- Closes the front of a beam over its rails and belt, while a carriage reaches out above and below it.
- 120 a year; indoors, in view, often wiped.
- Datum: middle of the beam's web; x along the beam, z up, y negative to the front.
- End blocks, x ±330 to ±360: flat front at y −38 for z within ±25, with M4 threads at x ±352, z ±15. Beyond the flat they slope back.
- Moving carriage behind: screw heads reach y −36.5 near the middle; its plate lies at y −31.5.
- Carriage ears pass at z ±39.5 to ±43.5.
- A housing passes in front, its back at y −44.
- Carries only its own weight.

The cover has 7.5 mm of depth to live in, between the screw heads at −36.5 and the housing at −44. A 3 mm wall from −38 to −41 leaves 1.5 mm behind and 3 mm in front.

Its edges bend back to z ±38.5, 1 mm short of the carriage's ears, and stay 1.5 mm off the carriage's plate. The bent edges stiffen the strip and follow the slope of the end blocks. A 10 mm radius softens the bend in front.

The section is the same over the whole 720 mm, so it is extruded in 6063 and anodised. Four 5.2 mm holes, drilled afterwards, give the M4 screws room for differences in length.

It is held only at its ends, 704 mm apart. It shields the rails and belt, but anyone leaning on it would push it against the carriage.

CAD program (CadQuery, mm):

```python
"""X cover."""

import cadquery as cq

BASE_HALF = 330
COLUMN_T = 30
X_COVER_BACK, X_COVER_T, X_COVER_FLAT, X_COVER_HALF, X_COVER_SCREW = -38, 3, 26, 38.5, (352, 15)


def whole(half):
    """An outline from its half on the positive side of the second coordinate."""
    return half + [(y, -z) for y, z in reversed(half)]


front = X_COVER_BACK - X_COVER_T
section = whole([(front, X_COVER_FLAT + 1), (-35.7, X_COVER_HALF), (-33, X_COVER_HALF), (X_COVER_BACK, X_COVER_FLAT)])

cover = (
    cq.Workplane("YZ")
    .polyline(section)
    .close()
    .extrude(BASE_HALF + COLUMN_T, both=True)
    .edges("|X")
    .filter(lambda e: -37 < e.Center().y < -34)
    .fillet(1)
    .edges("|X and >Y")
    .fillet(0.5)
    .edges("|X and <Y")
    .fillet(10)
)

cover = (
    cover.copyWorkplane(cq.Workplane("XZ", origin=(0, front, 0)))
    .rarray(2 * X_COVER_SCREW[0], 2 * X_COVER_SCREW[1], 2, 2)
    .hole(5.2)
)

result = cover
```
